Three of these beams form the top triangle of a test frame, and all must be interchangeable. Measured from its middle, each lies on two supports at 610 mm either way and is held there by M12 bolts. Two bars cross on top and are bolted on with M12 as well: on one beam at 220 mm each side of the middle, on the other two at a single point 371 mm to the left or right. The worst load is 2.71 kN upward at both 220 mm points, coming and going without limit of cycles. Fatigue limits to EN 1993-1-9 are 66 MPa at a plain drilled hole and 52 MPa at a weld. The frame stands indoors, and 12 beams are needed a year.

Between the two loads the bending moment is 2,713·390 = 1,058 N·m, and the bolt holes lie right in it. I take S355 square tube of 57.15 mm with a 7.94 mm wall. Less a 13 mm hole in top and bottom, its section modulus is 16,700 mm³, so the stress range is 63 MPa. The next wall down, 6.35 mm, gives 71 and fails.

With a limit of 52 at welds, nothing can be welded on here. The ends stay open instead, so that loose spacers can be pushed in to each bolt and keep the tube from being crushed.

The holes are reamed, and their outer edges countersunk by 0.5 mm, to leave no burr where a crack could start. Drill and reamer also leave burrs inside the tube, where the stress range is still 46 MPa; a back-deburring tool, put through each hole, takes them off and so clears the way for the spacers. Every rail has the full set, at 220, 371 and 610 mm on both sides, so any rail fits any place; a spare pair lies at 140 mm. The tube is sawn to 1,336 mm and drilled in a jig through both walls.

CAD program (FreeCAD, mm):

```python
"""Top rail."""

import math
import FreeCAD as App
import Part
from FreeCAD import Vector

Z = Vector(0, 0, 1)
HANDS = (1, -1)
COS30 = math.cos(math.radians(30))

EDGE_BREAK = 0.5


def broken_mouth(at, along, d):
    """A countersink that breaks the edge of a hole that is there."""
    return Part.makeCone(d / 2 + EDGE_BREAK, d / 2 - EDGE_BREAK, 2 * EDGE_BREAK, at, along)


TUBE = 57.15  # square tube of 2 1/4 inch
RAIL = (7.94, 8.5)
RAIL_L = 1336
RAIL_Y = 468
RAIL_BOLT_X = 610
SPARE_X = 140
SPIDER = 220  # the inner bars lie this far each side of the middle
RAIL_CROSS_X = 2 * (RAIL_Y * COS30 - SPIDER)
BOLT_HOLE = 13


def bolt_holes(places):
    """Through both walls, and reamed, which leaves a smooth bore with no score for a crack to start from."""
    return [Part.makeCylinder(BOLT_HOLE / 2, TUBE + 3, Vector(x, 0, TUBE / 2), -Z) for x in places]


places = [k * x for x in (SPARE_X, SPIDER, RAIL_CROSS_X, RAIL_BOLT_X) for k in HANDS]
RAIL_HOLES = bolt_holes(places)
RAIL_HOLES += [broken_mouth(Vector(x, 0, k * TUBE / 2), Z * -k, BOLT_HOLE) for x in places for k in HANDS]


def rounded_bar(w, h, corner):
    """A bar along x, with its four long edges rounded."""
    box = Part.makeBox(RAIL_L, w, h, Vector(-RAIL_L / 2, -w / 2, -h / 2))
    return box.makeFillet(corner, [e for e in box.Edges if abs(e.CenterOfMass.x) < 0.01])


def tube(w, h, wall, corner):
    outside = rounded_bar(w, h, corner)
    inside = rounded_bar(w - 2 * wall, h - 2 * wall, max(corner - wall, 0.4))
    return outside.cut(inside)


def rims(shape):
    """The edges of the first and the last face along x."""
    return [e for e in shape.Edges if abs(e.CenterOfMass.x) > RAIL_L / 2 - 0.01]


bar = tube(TUBE, TUBE, *RAIL)
bar = bar.makeChamfer(EDGE_BREAK, rims(bar))
bar = bar.cut(RAIL_HOLES)

result = bar
Part.show(result)
```
